- Lifts a signal lamp of about 0.12 kg above a robot, so that it is seen across a packing hall.
- Lower end: a clamped socket, 25 mm bore, 160 mm deep, with a floor to stand on and a 14 mm hole in it.
- Upper end: the lamp's adapter, a 25.2 mm bore, glued on. From the socket's floor to the adapter's seat is 1,030 mm.
- A 5 mm lead runs down from the lamp and must be hidden.
- The robot's first joint swings it at up to 120° a second. The worst load is a person's knock of 20 N at the lamp, 1.04 m above the socket's mouth.
- 150 a year, indoors.

The lead has to run inside, so the mast is a tube. Both ends fit plain bores, so stock 25 mm aluminium tube needs only a saw cut to 1,030 mm.

The wall is 2 mm. That leaves a 21 mm bore, ample for the lead. The knock bends the tube most at the socket's mouth: 20 N × 1.04 m = 21 Nm. The section modulus is 770 mm³, so the stress is 27 MPa, about a tenth of what 6061-T6 stands. The lamp moves roughly 11 mm and springs back.

The tube weighs 0.4 kg. A steel one of the same size would weigh 1.2 kg on a clamped socket, for stiffness that a lamp doesn't need. There are no holes: the socket clamps the lower end, glue holds the adapter, and the lead leaves through the open foot.

The model, in build123d:

```python
"""Mast."""

from build123d import *

MAST_D = 25
MAST_WALL = 2
MAST_LENGTH = 1030


def outline(*points):
    """A closed outline; a third number rounds that corner."""
    with BuildSketch() as sketch:
        Polygon(*[p[:2] for p in points], align=None)
        for radius in {p[2] for p in points if len(p) > 2}:
            fillet([sketch.vertices().sort_by_distance((*p[:2], 0))[0] for p in points if p[2:] == (radius,)], radius)
    return sketch.sketch


def spin(*points, plane=Plane.XY, mode=Mode.ADD):
    """Revolves a half section of (diameter, height) points about the plane's normal; a third number chamfers that corner."""
    half, path = [Vector(p[0] / 2, p[1]) for p in points], []
    for k, (p, here) in enumerate(zip(points, half)):
        near = (half[k - 1], half[(k + 1) % len(half)])
        path += [here + (n - here).normalized() * p[2] for n in near] if len(p) > 2 else [here]
    revolve(plane * (Plane.XZ * outline(*[(p.X, p.Y) for p in path])), Axis(plane.origin, plane.z_dir), mode=mode)


def sleeve(outer, inner, start, end, plane=Plane.XY, mode=Mode.ADD):
    spin((inner, start), (outer, start), (outer, end), (inner, end), plane=plane, mode=mode)


with BuildPart() as mast:
    sleeve(MAST_D, MAST_D - 2 * MAST_WALL, 0, MAST_LENGTH)

result = mast.part
```
